Please design the piece that takes drive from a pool robot's front wheel to its brush roller, through the chassis wall. Datum: the roller's axis, z outward from the wall.

- Wheel: internal ring gear, module 2, 50 teeth, 20°, profile shift 0.3, teeth from z 3.5 to 11.5, where the web closes it. Centre distance 38 mm; the roller turns 50/12 times as fast as the wheel.
- Bearing: plain acetal bush, bore 14.4 mm at z 1.5 narrowing to 14.0 mm at z -20, flange face at z 1.5.
- Roller: hexagon socket, 11.25 mm across flats, mouth at z -20.5, 14 mm deep.

Normal running takes up to 0.3 N·m at 125 rpm. If a stone jams the roller, the drive's full 6 N·m at the wheel arrives here as 1.44 N·m. Sandy pool water, no lubrication. 40,000 a year.

The ratio and the 38 mm centres give 12 teeth of module 2, shifted by 0.3 like the ring. Pinion, journal and hexagon are one moulding, so no joint has to carry the torque.

A jam sets the strength: 1.44 N·m / 12 mm = 120 N on the 7.2 mm of tooth that meet the ring. With a form factor of 0.3 that is 120 / (7.2 × 2 × 0.3) = 28 MPa, which 30% glass-filled PBT carries well. It also takes up little water, so the mesh stays true.

The journal tapers with the bush and keeps about 0.2 mm all round. The hexagon is 11 mm across flats and 13.2 mm long. Axially the gear floats between the bush's flange, 0.3 mm away, and the wheel's web, 0.8 mm away, so it needs no clip.

A core stepped from 15 to 9 to 6.6 mm leaves walls of 2.2 to 2.8 mm under teeth, journal and hexagon, which avoids sink marks. All teeth lie in one mould half and taper outward for draft.

The part in CadQuery (millimetres):

```python
"""Brush gear."""

from math import acos, cos, degrees, pi, radians, sin, sqrt, tan
import cadquery as cq

DRAFT = 1
LEAST_DRAFT = 0.7
HULL_X = 158.5
MODULE = 2
PINION_TEETH = 12
SHIFT = 0.3
BACKLASH = 0.4
GEAR_Z = (2.7, 10.7)
JOURNAL_D = 14
DRIVE_HEX = 11
BRUSH_X = (3, 138)


def lean(height, angle=DRAFT):
    return abs(height) * tan(radians(angle))


def post(d, z0, z1, angle=DRAFT):
    """A round post on the axis, d across at z0, that tapers toward z1."""
    return cq.Solid.makeCone(
        d / 2, d / 2 - lean(z1 - z0, angle), abs(z1 - z0), cq.Vector(0, 0, z0), cq.Vector(0, 0, z1 - z0)
    )


def polar(r, angle):
    return r * cos(radians(angle)), r * sin(radians(angle))


def hexagon(flats, z0, z1, angle=0.0):
    return (
        cq.Workplane("XY", origin=(0, 0, z0))
        .polygon(6, 2 * flats / sqrt(3))
        .workplane(offset=z1 - z0)
        .polygon(6, 2 * (flats - 2 * lean(z1 - z0, angle)) / sqrt(3))
        .loft(ruled=True)
    )


def gear_outline(teeth, root, tip, thicker, z):
    """An involute outline with a tooth on +x; thicker is added to each tooth at the pitch circle."""
    pitch = MODULE * teeth / 2
    base = pitch * cos(radians(20))

    def involute(r):
        pressure = acos(min(base / r, 1))
        return tan(pressure) - pressure

    def half(r):
        return degrees((pi * MODULE / 2 + thicker) / (2 * pitch) + involute(pitch) - involute(r))

    start = max(base, root)
    middle = start + (tip - start) * 0.4
    outline = cq.Workplane("XY", origin=(0, 0, z)).moveTo(*polar(root, -half(start)))
    for k in range(teeth):
        a = 360 * k / teeth
        if k:
            outline = outline.lineTo(*polar(root, a - half(start)))
        if root < start:
            outline = outline.lineTo(*polar(start, a - half(start)))
        outline = (
            outline.threePointArc(polar(middle, a - half(middle)), polar(tip, a - half(tip)))
            .lineTo(*polar(tip, a + half(tip)))
            .threePointArc(polar(middle, a + half(middle)), polar(start, a + half(start)))
        )
        if root < start:
            outline = outline.lineTo(*polar(root, a + half(start)))
    return outline.close().val()


PROFILE_SHIFT = 2 * SHIFT * MODULE * tan(radians(20))


def pinion_teeth():
    """They taper outward, for draft."""
    pitch = MODULE * (PINION_TEETH / 2 + SHIFT)

    def end(z, less):
        return gear_outline(
            PINION_TEETH,
            pitch - 1.25 * MODULE - less,
            pitch + MODULE - less,
            PROFILE_SHIFT - BACKLASH / 2 - 2.2 * less,
            z,
        )

    return cq.Solid.makeLoft(
        [end(GEAR_Z[0], 0), end(GEAR_Z[1], lean(GEAR_Z[1] - GEAR_Z[0], LEAST_DRAFT))], True
    )


def make_brush_gear():
    """Pinion, journal and hexagon in one."""
    shoulder, end = BRUSH_X[1] + 0.2 - HULL_X, BRUSH_X[1] - 13 - HULL_X
    return (
        cq.Workplane(obj=pinion_teeth())
        .union(post(19, GEAR_Z[0], 1.8))
        .union(post(JOURNAL_D, 2, shoulder, 0.6))
        .union(hexagon(DRIVE_HEX, shoulder, end, 0.6))
        .cut(post(15, GEAR_Z[1], GEAR_Z[0] + 2))
        .cut(post(9, GEAR_Z[1], shoulder + 2.5))
        .cut(post(6.6, shoulder + 3, end + 2.2))
    )


result = make_brush_gear()
```
